Where a robot arm's connecting rod meets its fork, this piece closes one side of the joint, carries that end of the pin and clamps the rod's two taper roller bearings with an M20 screw of about 190 kN preload. Inward from the prong's outer face, the prong is 55 mm thick with a Ø80 bore, a seal lip for Ø80 follows, the bearing's inner ring (Ø70 bore) has its face at 72.75 mm, and the Ø70 pin begins at 39 mm with an M20 thread in its end. It must also fix the pin lengthwise to this prong, which takes half of the rod's 116 kN; 60 are needed a year, for a dusty, wet foundry.

Only a sleeve fits between the Ø70 pin and the Ø80 bore, and it has to do three jobs: carry the pin, give the seal its track and push on the bearing. Its wall is 5 mm. The preload puts 190 kN / 1,180 mm² = 160 MPa in it, and about 400 MPa on its end, where its chamfer and the 2 mm corner of the bearing's ring leave a contact only 2 mm wide, so I turn it from 42CrMo4 and not from plain steel.

The sleeve is 72.75 mm long. Its Ø70 bore is 34.75 mm deep, takes 33.75 mm of the pin and leaves 1 mm before the pin's end, so all the clamping force reaches the bearing. The rest is solid but for a Ø22 hole for the screw.

A Ø140 × 16 flange lies on the prong, held by four M8 screws on a 114 mm circle. These locate cap, bearings and pin along the axis.

The part in CadQuery (millimetres):

```python
"""Rod cap. z = 0 is the flange's outer face and z runs inward; the prong's outer face lies at z = 16."""

import cadquery as cq

LEAD = 1  # lead-in chamfer of bores, spigots and shafts
SLIP = 0.04
M8_CLEAR = 9
M20_CLEAR = 22

PRONG_FAR = 73
EYE_FAR = 14
B30214_BORE, B30214_WIDTH = 70, 26.25
ROD_SEAL_BORE = 80
ROD_SEAT_DEPTH = 40
ROD_CAP_FLANGE = (140, 16)
ROD_PIN_END = 34
ROD_BACK = EYE_FAR - ROD_SEAT_DEPTH + B30214_WIDTH  # what the cap bears on
ROD_CAP_FACE = PRONG_FAR + ROD_CAP_FLANGE[1]
ROD_CAP_SCREW_CIRCLE = 114

flange_r, flange_t = ROD_CAP_FLANGE[0] / 2, ROD_CAP_FLANGE[1]
spigot_r = (ROD_SEAL_BORE - SLIP) / 2
screw_r = M20_CLEAR / 2
pin_r = (B30214_BORE + SLIP) / 2
long = ROD_CAP_FACE - ROD_BACK
pin_seat = ROD_CAP_FACE - ROD_PIN_END - 1  # floor of the bore that takes the pin's end

# The flange and spigot with their stepped bore, as (radius, z)
profile = [
    (screw_r + LEAD, 0),
    (flange_r - LEAD, 0),
    (flange_r, LEAD),
    (flange_r, flange_t - LEAD),
    (flange_r - LEAD, flange_t),
    (spigot_r, flange_t),
    (spigot_r, long - LEAD),
    (spigot_r - LEAD, long),
    (pin_r + LEAD, long),
    (pin_r, long - LEAD),
    (pin_r, pin_seat),
    (screw_r + LEAD, pin_seat),
    (screw_r, pin_seat - LEAD),
    (screw_r, LEAD),
]

result = (
    cq.Workplane("XZ")
    .polyline(profile)
    .close()
    .revolve(360, (0, 0), (0, 1))
    .faces("<Z")
    .workplane(origin=(0, 0, 0))
    .polarArray(ROD_CAP_SCREW_CIRCLE / 2, 45, 360, 4)
    .hole(M8_CLEAR, flange_t)
)
```
